Needed: the inner half of a swinging gearbox for the left wheel of a robot vacuum, 30,000 a year. A cover closes it 20.3 mm outward. Datum: floor under the axle, mid-tyre; sizes in mm, forward and up unless marked.

- Axle at 0, 30, in a sintered bush 4 x 8 x 4.
- Gears on 2 x 14 pins at (41.0, 42.2), (33.9, 30.0) and (17.0, 34.6), tip radii 8.6, 10.9 and 13.8; axle gear 13.4. They fill 10.5 to 20.1 outward.
- Motor on the inboard side at 52, 40: boss 6.4, two M3 at 17 pitch.
- Pivot pin, 4 mm, at 55, 22.
- Stops: one at 31, 53.4 with the arm up; one at 41.1, above 54.4, after 21° of drop.
- Wheel: face 7.5 outward, hollow to 5.2 within a 21 radius.
- Peak 0.5 N m at the wheel; landing 30 N. Greased, near grit.

The gear centres must hold, and grit must stay out, so the arm is a closed tray: a 2 mm plate with a 1.7 mm wall wrapped round the train. ABS shrinks little and evenly, which keeps the centres true. The grease must be one that ABS tolerates.

The pins are pressed into the plate, and their far ends reach the cover. At peak torque the third pin sees about 39 + 14 = 53 N; half of it on 2 x 2.2 mm is 6 MPa. Raised lands of 0.2 mm carry the gears' hubs.

The bush needs 4 mm of depth and a lip, more than the plate has, so its boss stands inboard to 5.5 mm, in the wheel's hollow.

The pivot bore is relieved except for its first 3 mm, so the arm bears near its inner face. The flat top edge meets the upper stop, and a horn on the plate meets the lower one. Three bosses take the cover's screws.

The part in build123d (millimetres):

```python
"""Left arm: x rearward, y up from the floor, z outward from mid-tyre.
It is drawn as the right arm, with x forward, and mirrored at the end."""

import math
from functools import cache
from build123d import *

WALL = 2
THIN = 1.7
DRAFT = 1
FINE = 0.6
SMALL_COVE = 0.7
PRESS = 0.99  # a plastic seat is this much of the pin that is pressed into it
PLAY = 0.1
LEAD_IN, LIP, LAND = 0.3, 0.8, 0.2  # the chamfer at a seat's mouth, the shoulder at its end, and the raised face that a gear's hub runs on
SMALL_BOSS = 4.8
SMALL_PILOT = 1.75
PIN = 2
SHAFT = 4
BUSH, BUSH_LENGTH = 8, 4  # sintered bush 4 x 8 x 4
SIDES = (1, -1)
WHEEL_R = 30
AXLE = (0, WHEEL_R)
PIVOT = (55, 22)
WHEEL_MOTOR = (52, 40)
WHEEL_STAGES = [(0.5, 12, 33), (0.6, 12, 35), (0.7, 12, 38), (0.8, 12, 32)]  # module, pinion, wheel
ARM_IN = 8.3
ARM_WIDE = 14
ARM_FLOOR, ARM_OUT = ARM_IN + WALL, ARM_IN + ARM_WIDE
ARM_RIM = ARM_OUT - WALL
ARM_SCREWS, HORN, HORN_R = [(-12, 42), (29, 49.8), (45, 22)], (57, 57), 3.2
MOTOR_370 = dict(d=24.4, length=30.8, boss=6.4, shaft=2, reach=8, pitch=17, thread=3)
GATE_RELIEF = 0.4


def level(z):
    return Plane.XY.offset(z)


def polar(r, angle, at=(0, 0)):
    return at[0] + r * math.cos(math.radians(angle)), at[1] + r * math.sin(math.radians(angle))


def bearing(a, b):
    return math.degrees(math.atan2(b[1] - a[1], b[0] - a[0]))


def meet(a, ra, b, rb):
    """The point ra from a and rb from b, to the left of the line from a to b."""
    d = math.dist(a, b)
    return polar(ra, bearing(a, b) + math.degrees(math.acos((ra**2 + d**2 - rb**2) / (2 * ra * d))), a)


def centres(stage):
    module, pinion, wheel = stage
    return module * (pinion + wheel) / 2


THIRD_GEAR = polar(centres(WHEEL_STAGES[3]), 15, AXLE)
SECOND_GEAR = polar(centres(WHEEL_STAGES[2]), -15, THIRD_GEAR)
FIRST_GEAR = meet(SECOND_GEAR, centres(WHEEL_STAGES[1]), WHEEL_MOTOR, centres(WHEEL_STAGES[0]))
WHEEL_PINS = [FIRST_GEAR, SECOND_GEAR, THIRD_GEAR]
WHEEL_MOTOR_TURN = bearing(WHEEL_MOTOR, FIRST_GEAR) + 90


def pegs(spots, d, z0, z1, mode=Mode.ADD, draft=DRAFT):
    """Round bosses or cores, d across at z0, that narrow by their draft toward z1."""
    with BuildSketch(level(z0)) as sketch:
        with Locations(*spots):
            Circle(d / 2)
    extrude(sketch.sketch, z1 - z0, taper=draft, mode=mode)


def bores(spots, d, z0, z1):
    pegs(spots, d, z0, z1, Mode.SUBTRACT, 0)


def seats(spots, d, mouth, end):
    """Straight holes for pins, shafts and bushes, with a lead-in at their mouth."""
    bores(spots, d, mouth, end)
    pegs(spots, d + 2 * LEAD_IN, mouth, mouth + math.copysign(LEAD_IN + 0.1, end - mouth), Mode.SUBTRACT, 45)


def pilots(spots, d, mouth, end):
    """Holes for tapping screws, drafted from their mouth."""
    pegs(spots, d, mouth, end, Mode.SUBTRACT, FINE)


def wall(outer, inner, z0, z1, angle=DRAFT):
    """A wall between two outlines at z0, that thins by its draft toward z1."""
    with BuildPart() as ring:
        with BuildSketch(level(z0)):
            add(outer)
            add(inner, mode=Mode.SUBTRACT)
        extrude(amount=z1 - z0, dir=(0, 0, 1))
        draft(ring.faces().filter_by(Plane.XY, reverse=True), level(z0), angle)
    add(ring.part)


def wrapped(circles, inset=0):
    """The outline of a band laid round circles (centre, radius), listed anticlockwise."""
    ring = [(c, r - inset) for c, r in circles]
    ways = [bearing(a, b) - math.degrees(math.acos((ra - rb) / math.dist(a, b))) for (a, ra), (b, rb) in zip(ring, ring[1:] + ring[:1])]
    with BuildSketch() as sketch:
        with BuildLine():
            for k, (centre, r) in enumerate(ring):
                after, r_after = ring[(k + 1) % len(ring)]
                CenterArc(centre, r, ways[k - 1], (ways[k] - ways[k - 1]) % 360)
                Line(polar(r, ways[k], centre), polar(r_after, ways[k], after))
        make_face()
    return sketch.sketch


PIN_GATE = 3.6
GATE_LUG = 1.8


def gate_rings(spots, land, gate, face, way):
    """Shallow grooves round the gears' lands, in which their gates run."""
    with BuildSketch(level(face)) as rings:
        with Locations(*spots):
            Circle(gate + GATE_LUG / 2 + 0.3)
            Circle(land / 2, mode=Mode.SUBTRACT)
    extrude(rings.sketch, way * GATE_RELIEF, mode=Mode.SUBTRACT)


ARM_NOSE_R = 13.4
ARM_BAND = [(AXLE, 15.9), (PIVOT, 4.4), (WHEEL_MOTOR, ARM_NOSE_R), (ARM_SCREWS[1], 3.6), (ARM_SCREWS[0], 3.6)]


def motor_seat(motor, at, turn, z0, z1):
    """Pilot hole and screw holes for a motor's face."""
    bores([at], motor["boss"] + PLAY, z0, z1)
    bores([polar(s * motor["pitch"] / 2, turn, at) for s in SIDES], motor["thread"] + 0.3, z0, z1)


def arm_plate(z0):
    with BuildSketch(level(z0)) as outline:
        add(wrapped(ARM_BAND))
        with Locations((HORN[0], HORN[1] - 5)):
            SlotCenterToCenter(10, 2 * HORN_R, rotation=90)
    extrude(outline.sketch, WALL, dir=(0, 0, 1))


@cache
def make_right_arm():
    with BuildPart() as arm:
        arm_plate(ARM_IN)
        wall(wrapped(ARM_BAND), wrapped(ARM_BAND, THIN), ARM_FLOOR, ARM_RIM)
        fillet(arm.faces().filter_by_position(Axis.Z, ARM_FLOOR, ARM_FLOOR).sort_by(SortBy.AREA)[-1].edges(), SMALL_COVE)
        bores([polar(s * MOTOR_370["pitch"] / 2, WHEEL_MOTOR_TURN, WHEEL_MOTOR) for s in SIDES], 6, ARM_FLOOR, ARM_FLOOR + SMALL_COVE)  # seats for the screws' heads
        pegs(ARM_SCREWS, SMALL_BOSS, ARM_FLOOR, ARM_RIM)
        pegs([PIVOT], 8, ARM_FLOOR, ARM_RIM)
        pegs([AXLE], BUSH + 4, ARM_IN, ARM_FLOOR - BUSH_LENGTH - LIP)
        seats([AXLE], BUSH * PRESS, ARM_FLOOR, ARM_FLOOR - BUSH_LENGTH)
        bores([AXLE], BUSH - 2, ARM_FLOOR - BUSH_LENGTH - LIP, ARM_FLOOR)
        bores([PIVOT], SHAFT + PLAY, ARM_IN, ARM_RIM)
        pegs([PIVOT], SHAFT + 0.7, ARM_RIM, ARM_IN + 3, Mode.SUBTRACT)
        pegs(WHEEL_PINS[1:], PIN + 2.4, ARM_IN, ARM_IN - 1)  # caps shut the pins in; the motor's face does so for the first
        pegs(WHEEL_PINS, PIN + 2.4, ARM_FLOOR, ARM_FLOOR + LAND)
        gate_rings([FIRST_GEAR, THIRD_GEAR], PIN + 2.4, PIN_GATE, ARM_FLOOR, -1)
        seats(WHEEL_PINS, PIN * PRESS, ARM_FLOOR + LAND, ARM_IN)
        pilots(ARM_SCREWS, SMALL_PILOT, ARM_RIM, ARM_FLOOR + 1)
        motor_seat(MOTOR_370, WHEEL_MOTOR, WHEEL_MOTOR_TURN, ARM_IN, ARM_FLOOR)
    return arm.part


piece = make_right_arm()

with BuildPart() as left:
    add(piece)
    mirror(about=Plane.YZ, mode=Mode.REPLACE)

result = left.part
```
